The mast of a patrol robot carries a screen and a camera head. It stands on two aluminium posts, and a laser scanner sits just in front of it. This part joins the posts to the chassis and carries the scanner.

Datum: the mast's axis, on top of the chassis plate.
- Posts: 40 mm square, centres 75 mm left and right. Gussets reach 38 mm ahead of and behind each post.
- Chassis plate: M8 threads at 115 mm left and right, 40 mm ahead and behind. The plate ends 110 mm ahead. A harness comes up through an opening 90 mm wide and 110 long on the axis.
- Scanner: 0.75 kg, round base of 102 mm, centre 160 mm ahead, four M4 threads in its underside on a 50 mm square. Nothing may show in front of its base.
- A passer-by pushes with 200 N, 896 mm above the plate.
- 60 a year; the mast is welded in a jig.

One plate does both jobs, so the scanner keeps its place relative to the mast. It is 8 mm 6061, which welds to the posts, cut by laser and drilled.

The main field is 260 × 140 mm. It takes the gussets whole and spreads the bolts. The push makes 200 × 0.896 = 179 N m. Tipping over the rear edge, each of the two front M8 bolts pulls about 760 N, which is little for an M8.

A tongue 96 mm wide runs forward under the scanner and ends in a half-round 208 mm ahead. It stays 3 mm inside the scanner's base at the front. All four scanner holes lie beyond the chassis plate's edge, so the screws go in from below.

The window for the harness is 84 × 100 mm, with 15 mm corners. It leaves 13 mm of plate inside each post for the weld.

CAD program (CadQuery, mm):

```python
"""Mast foot."""

import cadquery as cq

LIDAR_Y = -160
LIDAR_D = 102
FOOT_T = 8
FOOT_BOLTS = (115, 40)
LIDAR_HOLES = 25


def grid(x, y):
    return [(u, v) for u in (-x, x) for v in (-y, y)]


def rounded_plate(x, y, r):
    return (
        cq.Workplane("XY")
        .box(x, y, FOOT_T, centered=(True, True, False))
        .edges("|Z")
        .fillet(r)
    )


lidar_arm = (
    cq.Workplane("XY")
    .center(0, LIDAR_Y / 2 - 5)
    .slot2D(-LIDAR_Y - 10 + LIDAR_D - 6, LIDAR_D - 6, 90)
    .extrude(FOOT_T)
)

foot = (
    rounded_plate(2 * FOOT_BOLTS[0] + 30, 140, 12)
    .union(lidar_arm)
    .cut(rounded_plate(84, 100, 15))
)

foot = (
    foot.faces(">Z")
    .workplane(origin=(0, 0, 0))
    .pushPoints(grid(*FOOT_BOLTS))
    .hole(9)
    .pushPoints([(x, LIDAR_Y + y) for x, y in grid(LIDAR_HOLES, LIDAR_HOLES)])
    .hole(4.5)
)

result = foot
```
